- Closes the back of a sensor head on an aircraft's nose, and carries a data hub inside and two of the head's four soft mounts outside.
- Datum: the centre of the head's open back; y across, z up, in mm.
- Head: 110 x 70 outside, corners R12; screw bosses for 2.9 mm tapping screws at y ±49.5, z 0.
- Soft mounts: 10 mm across, M3 studs 5 mm long, at y ±34, z -7, on the outer face.
- Hub: 44 wide, 40 high, centred at z -10; M3 threads in its back at y ±15, z 0.
- Cable: 4.5 mm, straight out of the hub's back at z -23, in a rubber grommet for an 8 mm hole that stands 1.5 mm proud inside.
- Load: the head weighs about 0.2 kg and sees 15 g when a parachute opens, some 7 N a mount.
- Weather: rain and spray from ahead.
- Needed: 100 a year.

A flat lid would do for closing the head, but the mounts' studs need more depth than a thin plate has, and the hub must stand off the cable grommet. Both call for local bosses, which a PA12 print adds to a 3 mm plate without a tool.

The plate follows the head's outline, 110 x 70 mm with 12 mm corners, so the two sit flush. Two clearance holes take the cover screws.

Behind each soft mount a boss 9 mm across makes the section 8 mm deep. It holds a heat-set M3 insert in a hole 7 mm deep, closed at the inner end so that water cannot follow the stud in. The bosses stand 7.5 mm clear of the hub's sides.

Two shorter bosses hold the hub 3 mm off the plate. The grommet's inner lip needs 1.5 mm of that. The hub's screws pass through these bosses from outside, so the hub is fixed before the cover goes on.

CAD program (build123d, mm):

```python
"""Head cover. The origin is the centre of the head's front face, 51 mm ahead of its open back; x points backward."""

from build123d import *

M3_HOLE = 3.4
INSERT_D = 4
HEAD_L = 51
HEAD_W = 110
HEAD_H = 70
HEAD_R = 12
HEAD_COVER = 3
HEAD_TOP_MOUNT = 24
HEAD_BACK_MOUNT = -7
HEAD_MOUNT_Y = 34
HEAD_SCREW_Y = 49.5
HEAD_GLAND_Z = -23
GLAND_HOLE = 8
SWITCH_BOSS = 3
SWITCH_SCREW_Y = 15
DOWN = (Align.CENTER, Align.CENTER, Align.MAX)
CUT = Mode.SUBTRACT


def seat(point, way=(0, 0, 1)):
    """A place at the point whose z axis points that way."""
    return Location(Plane(origin=point, z_dir=way))


HEAD_MOUNTS = [seat((HEAD_TOP_MOUNT, side * HEAD_MOUNT_Y, HEAD_H / 2)) for side in (-1, 1)]
HEAD_MOUNTS += [seat((HEAD_L + HEAD_COVER, side * HEAD_MOUNT_Y, HEAD_BACK_MOUNT), (1, 0, 0)) for side in (-1, 1)]

with BuildPart() as cover:
    with BuildSketch(Plane.YZ.offset(HEAD_L)):
        RectangleRounded(HEAD_W, HEAD_H, HEAD_R)
        with Locations((-HEAD_SCREW_Y, 0), (HEAD_SCREW_Y, 0)):
            Circle(M3_HOLE / 2, mode=CUT)
        with Locations((0, HEAD_GLAND_Z)):
            Circle(GLAND_HOLE / 2, mode=CUT)
    extrude(amount=HEAD_COVER)
    with Locations(HEAD_MOUNTS[2:]):
        Cylinder(4.5, 8, align=DOWN)
        Cylinder(INSERT_D / 2, 7, align=DOWN, mode=CUT)
    with Locations([seat((HEAD_L, side * SWITCH_SCREW_Y, 0), (1, 0, 0)) for side in (-1, 1)]):  # for the sensors' hub
        Cylinder(4, SWITCH_BOSS, align=DOWN)
        Cylinder(M3_HOLE / 2, 2 * max(SWITCH_BOSS, HEAD_COVER), mode=CUT)

result = cover.part
```
